This fixed axle carries a hub-motor wheel on one side only. Positions are from the tyre's middle, outboard positive. Two 17 × 40 × 12 mm bearings sit at 16 to 28 and -23 to -11 mm, and a 17 mm shaft seal runs at -31 to -24. The stator's carrier has a 20 mm bore from 2 to 15.3 mm, with a 6 mm key. A suspension arm grips the axle from -91 to -61 mm in a 17 mm slot with a flat floor, 7 mm from the axis, and a clamp presses on the opposite side; a brake plate 4 mm thick follows outboard of the arm. The motor's wires start between the inboard bearing and the carrier, and leave at the inboard end as a 6.8 mm cable in a 10 × 8 mm sealing bush. A kerb loads the tyre with 4.6 kN, and the motor's torque peaks at 20 N m. It works in road spray; 100 a year.

Bending at the arm's face decides the steel: 4.6 kN × 61 mm = 281 N m. The section there is 17 mm round, with flats 14 mm apart and an 8 mm bore, about 394 mm³, so it sees 710 MPa. I turn it from 42CrMo4 and temper it to 38 HRC, which yields near 1,000 MPa.

The flats run through arm and brake plate and take the torque. A 23 mm collar separates the inboard bearing from the carrier. The wire slot, 11 × 7 mm, is cut into this collar, where bending is lower, and meets the bore that leads the cable out.

The journals are ground to 16.98 mm so that bearings slide on, and the carrier's seat to 20.04 mm for a press fit, with a keyseat as well. Zinc plating, baked afterwards, protects the rest.

CAD program (build123d, mm):

```python
"""Axle. Hollow for the motor's cable; its flats take the torque of motor and brake. Tempered to 38 HRC, it bears 6.4 kN on the tyre; a kerb at full speed gives 4.6."""

from math import radians, sin, tan
from build123d import *

TRACK = 504
ARM_WIDTH = 30
ARM_Y = 176
BEARING_BORE = 17
BEARING_WIDTH = 12
INNER_BEARING = -23
OUTER_BEARING = 16
JOURNAL_D = BEARING_BORE - 0.02
PRELOAD_FACE = OUTER_BEARING - 0.7
AXLE_END = ARM_Y - ARM_WIDTH / 2 - TRACK / 2
AXLE_FLATS, AXLE_BORE, AXLE_SEAT, WIRE_SLOT, WIRE_SLOT_Z = 14, 8, 20, (11, 7), -4.5
PRESS_SEAT = AXLE_SEAT + 0.04  # s6: friction alone holds about 55 N m
AXLE_PLUG_D, AXLE_PLUG_LENGTH = 10, 8
KEY = 6
KEY_LENGTH = 12
KEY_Z = 8.2
KEY_FLOOR = 6.5
NECK_START = -33
BRAKE_PLATE = 4
BRAKE_BACK = AXLE_END + ARM_WIDTH + BRAKE_PLATE
UP = (0, 0, 1)
AHEAD = (1, 0, 0)
LEFT = (0, 1, 0)
SIDES = (-1, 1)


def corners(points):
    """Each corner (u, v) or (u, v, radius) of a closed outline, with the ways to its two neighbours."""
    spots = [Vector(*p[:2]) for p in points]
    for k, spot in enumerate(spots):
        back, ahead = spots[k - 1] - spot, spots[(k + 1) % len(spots)] - spot
        yield spot, back.normalized(), ahead.normalized(), points[k][2] if len(points[k]) > 2 else 0


def outline(points, plane=Plane.XY):
    """A sketch through corners; a third number rounds that corner."""
    runs = []
    for spot, back, ahead, radius in corners(points):
        half = radians(back.get_angle(ahead)) / 2
        reach = radius / tan(half)
        crest = spot + (back + ahead).normalized() * (radius / sin(half) - radius) if radius else None
        runs.append((spot + back * reach, crest, spot + ahead * reach))
    with BuildSketch(plane) as sketch:
        with BuildLine():
            for k, (start, crest, end) in enumerate(runs):
                if (start - runs[k - 1][2]).length > 1e-6:
                    Line(runs[k - 1][2], start)
                if crest is not None:
                    ThreePointArc(start, crest, end)
        make_face()
    return sketch.sketch


def frame(u0, v0, u1, v1, radius=0):
    return [(u0, v0, radius), (u1, v0, radius), (u1, v1, radius), (u0, v1, radius)]


def at_z(z):
    return Plane.XY.offset(z)


def prism(points, at, start, end, mode=Mode.ADD):
    """Extrudes an outline between two planes of one family."""
    way = at(end).origin - at(start).origin
    return extrude(outline(points, at(start)), way.length, dir=way.normalized(), mode=mode)


def block(x0, x1, y0, y1, z0, z1, radius=0, mode=Mode.ADD):
    return prism(frame(x0, y0, x1, y1, radius), at_z, z0, z1, mode)


def turned(points, mode=Mode.ADD):
    """Revolves a half section of (radius, z) corners about Z."""
    return revolve(outline(points, Plane.XZ), Axis.Z, mode=mode)


def facing(point, way, across=None):
    """A place whose Z points the given way."""
    across = across or ((0, 1, 0) if abs(way[0]) > 0.01 and not way[1] else (1, 0, 0) if not way[0] else (0, 0, 1))
    return Location(Plane(point, x_dir=across, z_dir=way))


AXLE_TIP, AXLE_COLLAR, JOURNAL = OUTER_BEARING + BEARING_WIDTH, 11.5, BEARING_BORE / 2


def axle_outboard(stock=0):
    journal, seat = JOURNAL_D / 2 + stock, PRESS_SEAT / 2 + stock
    return [(JOURNAL - 0.6, AXLE_TIP), (journal, AXLE_TIP - 1), (journal, PRELOAD_FACE - 0.2), (seat - 0.5, PRELOAD_FACE - 0.2), (seat, PRELOAD_FACE - 1), (seat, 2), (AXLE_COLLAR, 2)]


def axle_inboard(stock=0):
    journal, shoulder = JOURNAL_D / 2 + stock, INNER_BEARING + BEARING_WIDTH
    return [(JOURNAL - 0.8, AXLE_END), (JOURNAL - 0.05, AXLE_END + 1.5), (JOURNAL - 0.05, NECK_START - 2), (journal, NECK_START - 1), (journal, shoulder), (AXLE_COLLAR, shoulder)]


with BuildPart() as axle:
    turned([(0, AXLE_TIP), *axle_outboard(), *axle_inboard()[::-1], (AXLE_BORE / 2, AXLE_END), (AXLE_BORE / 2, 0), (0, 0.3 * AXLE_BORE)])
    turned([(0, AXLE_END), (AXLE_PLUG_D / 2, AXLE_END), (AXLE_PLUG_D / 2, AXLE_END + AXLE_PLUG_LENGTH), (0, AXLE_END + AXLE_PLUG_LENGTH + 0.3 * AXLE_PLUG_D)], Mode.SUBTRACT)
    for side in SIDES:
        block(side * AXLE_FLATS / 2, side * 12, -12, 12, AXLE_END, BRAKE_BACK, mode=Mode.SUBTRACT)
    with BuildSketch(facing((0, 0, WIRE_SLOT_Z), LEFT, UP)):
        SlotOverall(*WIRE_SLOT)
    extrude(amount=15, mode=Mode.SUBTRACT)
    with BuildSketch(facing((KEY_FLOOR, 0, KEY_Z), AHEAD, UP)):
        SlotOverall(KEY_LENGTH, KEY)
    extrude(amount=8, mode=Mode.SUBTRACT)

result = axle.part
```
